This piece carries a drilling spindle along a 50 mm feed stroke. Datum: top centre of the rail guide below it; X forward, Y toward the spindle, Z up, mm.

- Guide: four M3 threads at (±8, ±7.5).
- Feed nut, from behind: 10.2 barrel, 22 flange, four 3.4 holes at radius 8; axis along X at y 0, z 27. The 8 mm screw runs on past the front.
- Spindle housing: back face at y 18; M4 screws at x 10.5 and 19, z 11; 3 mm dowels at (1, 18) and (24, 5) in x and z.
- Distance sensor on the −Y side: M3 screws at (−13, 33) and (9, 7) in x and z.
- Two 5 × 3 magnets underneath, at (3, ±14.5).
- Load: 150 N rearward at y 42, z 11.
- Room: x from −29.5 to 32.

Aluminium chips; five a year.

Neighbours attach from below, behind and both sides, and the bit's aim depends on how square those faces are. One block milled from 6061-T6 keeps them true to each other; bent sheet would not.

The block is 58 × 36 × 43 mm and hollowed from the top, which saves weight on the arm and lets a key reach the guide's screws. The floor is 5 mm and the walls 6 mm. Corners of 7 mm radius let a 12 mm cutter work the 38 mm deep pocket.

The thrust acts 24 mm outside the housing's face and tips it with 3.6 N m. Two M4 screws hold that, and two pressed dowels fix the housing's angle, so the bit stays parallel to the feed.

A 10.5 mm bore through both end walls takes the nut's barrel and lets the screw pass. The magnets sit in 3 mm pockets under the side walls. Four threads in the rim take a lid against chips.

CAD program (CadQuery, mm):

```python
"""Carriage."""

from math import cos, radians, sin
import cadquery as cq


def turned(x, y, angle, about=(0, 0)):
    """The point (x, y) turned by an angle and laid off from another point."""
    c, s = cos(radians(angle)), sin(radians(angle))
    return about[0] + x * c - y * s, about[1] + x * s + y * c


BOTH = (-1, 1)
CLEAR = {2: 2.4, 3: 3.4, 4: 4.3, 5: 5.3, 6: 6.6, 8: 8.4}
PIN_PRESS = 0.015
GUIDE_H = 10
GUIDE_HOLES = [(x, y) for x in (-8, 8) for y in (-7.5, 7.5)]
STAGE_Y = 15
STAGE_H = 20
STAGE_TOP = STAGE_Y + STAGE_H
SCREW_Y = 72
NUT_SEAT = 10.5
NUT_HOLES = [turned(8, 0, 45 + 90 * k) for k in range(4)]
CARRIAGE_X, CARRIAGE_L, CARRIAGE_W, CARRIAGE_H, CARRIAGE_WALL, CARRIAGE_FLOOR = 139, 58, 36, 43, 6, 5
CARRIAGE_Y = STAGE_TOP + GUIDE_H
LID_HOLES = [(x, y) for x in (-22, 22) for y in (-14.5, 14.5)]
SENSOR_AT = (-2, 20)
SENSOR_HOLES = [(-11, 13), (11, -13)]
MAGNET_SEAT = 5.1
MAGNET_T = 3
MAGNET_AT = (3, 14.5)
SPINDLE_X = 136
SPINDLE_Y = 56
HOUSING_SCREWS = [13.5, 22]
HOUSING_DOWELS, HOUSING_DOWEL, DOWEL_DEEP = [(4, 7), (27, -6)], (3, 10), 6.5  # they keep the bit in line with the feed

bottom = cq.Workplane("XY")
top = cq.Workplane("XY", origin=(0, 0, CARRIAGE_H))
nut_side = cq.Workplane("YZ", origin=(-CARRIAGE_L / 2, 0, SCREW_Y - CARRIAGE_Y))
sensor_side = cq.Workplane("XZ", origin=(SENSOR_AT[0], -CARRIAGE_W / 2, SENSOR_AT[1]))
housing_side = cq.Workplane("XZ", origin=(SPINDLE_X - CARRIAGE_X, CARRIAGE_W / 2, SPINDLE_Y - CARRIAGE_Y))

cavity = (
    cq.Workplane("XY", origin=(0, 0, CARRIAGE_FLOOR))
    .box(
        CARRIAGE_L - 2 * CARRIAGE_WALL,
        CARRIAGE_W - 2 * CARRIAGE_WALL,
        CARRIAGE_H,
        centered=(True, True, False),
    )
    .edges("|Z")
    .fillet(7)
)

block = (
    cq.Workplane("XY")
    .box(CARRIAGE_L, CARRIAGE_W, CARRIAGE_H, centered=(True, True, False))
    .edges("|Z")
    .fillet(1.5)
    .cut(cavity)
)

block = (
    block.copyWorkplane(bottom)
    .pushPoints(GUIDE_HOLES)
    .circle(CLEAR[3] / 2)
    .cutThruAll()
    .copyWorkplane(top)
    .pushPoints(LID_HOLES)
    .circle(3 / 2)
    .cutBlind(-8)
    .copyWorkplane(bottom)
    .pushPoints([(MAGNET_AT[0], side * MAGNET_AT[1]) for side in BOTH])
    .circle(MAGNET_SEAT / 2)
    .cutBlind(MAGNET_T)
)

block = (
    block.copyWorkplane(nut_side)
    .circle(NUT_SEAT / 2)
    .cutBlind(CARRIAGE_L)
    .copyWorkplane(housing_side)
    .pushPoints(HOUSING_DOWELS)
    .circle((HOUSING_DOWEL[0] - PIN_PRESS) / 2)
    .cutBlind(DOWEL_DEEP)
    .copyWorkplane(nut_side)
    .pushPoints(NUT_HOLES)
    .circle(3 / 2)
    .cutBlind(CARRIAGE_WALL + 2)
    .copyWorkplane(sensor_side)
    .pushPoints(SENSOR_HOLES)
    .circle(3 / 2)
    .cutBlind(-CARRIAGE_WALL)
    .copyWorkplane(housing_side)
    .pushPoints([(x, 0) for x in HOUSING_SCREWS])
    .circle(4 / 2)
    .cutBlind(CARRIAGE_WALL + 3)
)

result = block
```
